- Closes a motor's brush well and presses the brush's contact plate on its seat. Dealers remove it by hand tool to change the brush.
- The datum is the plate's outer face; plus is outward.
- Brass guide: female thread M10 x 0.75 from the plate's seat at -0.6 to +3.4.
- Plastic holder round it: 10.6 mm mouth from +3.4 to +4.9, rim about 13.7 mm across.
- An O-ring 9 x 1 in the mouth must keep carbon dust in.
- Plate: 8.8 mm across, at up to 75 V; its spring pushes outward with 1.2 N.
- Surroundings near 90 °C; fingers and earthed metal close by.
- May stand out to +12.
- 1,600 a year.

The cap touches a live plate and is handled from outside, so it must insulate, and it must keep its thread when hot. Phenolic does both. It is turned and threaded from rod, which needs no mould.

The foot has to reach the plate before the head reaches the holder. With the foot on the plate, the head's underside sits at +5.4, half a millimetre above the rim. All tightening force then goes into the contact and stays between cap and brass thread.

Above 3.4 mm of thread, a groove 9 mm in diameter and 1.3 mm wide carries the O-ring. In the 10.6 mm mouth the ring has 0.8 mm of radial room for its 1 mm cord, a 20 % squeeze.

The head is 13 mm across with a rounded rim. A slot 2 mm wide and 1.3 mm deep takes a plain screwdriver.

The model, in CadQuery:

```python
"""Brush cap."""

import cadquery as cq

LEAD_IN = 0.5
COMMUTATOR_D = 28
HOLDER_TOP_R = 38.5
CAP_D = 13
CAP_TOP_R = 41.5
CAP_SLOT, CAP_SLOT_H = 2, 1.3
BRUSH_L = 11
BRUSH_PLATE_T = 0.6
BRUSH_SPRING = 8
GUIDE_TOP_R = COMMUTATOR_D / 2 + BRUSH_L + BRUSH_SPRING
CAP_THREAD, CAP_GAP = (10, 0.75), 0.5  # the head stays clear, so that the cap clamps the brush's plate on the guide
HOLDER_MOUTH = (10.6, 1.5)
CAP_RELIEF = (9, 1.3)
CAP_FOOT_R, CAP_RELIEF_R = GUIDE_TOP_R + BRUSH_PLATE_T, HOLDER_TOP_R - HOLDER_MOUTH[1]

CAP_RELIEF_Z, CAP_HEAD_Z, CAP_H = CAP_RELIEF_R - CAP_FOOT_R, HOLDER_TOP_R + CAP_GAP - CAP_FOOT_R, CAP_TOP_R - CAP_FOOT_R
CAP_ROUND = 1.5

cap = (
    cq.Workplane("XZ")
    .moveTo(0, 0)
    .lineTo(CAP_THREAD[0] / 2 - LEAD_IN, 0)
    .lineTo(CAP_THREAD[0] / 2, LEAD_IN)
    .lineTo(CAP_THREAD[0] / 2, CAP_HEAD_Z)
    .lineTo(CAP_D / 2, CAP_HEAD_Z)
    .lineTo(CAP_D / 2, CAP_H - CAP_ROUND)
    .tangentArcPoint((CAP_D / 2 - CAP_ROUND, CAP_H), relative=False)
    .lineTo(0, CAP_H)
    .close()
    .revolve(360, (0, 0), (0, 1))
)

relief = (
    cq.Workplane("XY", origin=(0, 0, CAP_RELIEF_Z))
    .circle(CAP_D / 2)
    .circle(CAP_RELIEF[0] / 2)
    .extrude(CAP_RELIEF[1])
)

slot = (
    cq.Workplane("XY", origin=(0, 0, CAP_H - CAP_SLOT_H))
    .box(CAP_SLOT, CAP_D + 1, CAP_SLOT_H, centered=(True, True, False))
)

result = cap.cut(relief).cut(slot)
```
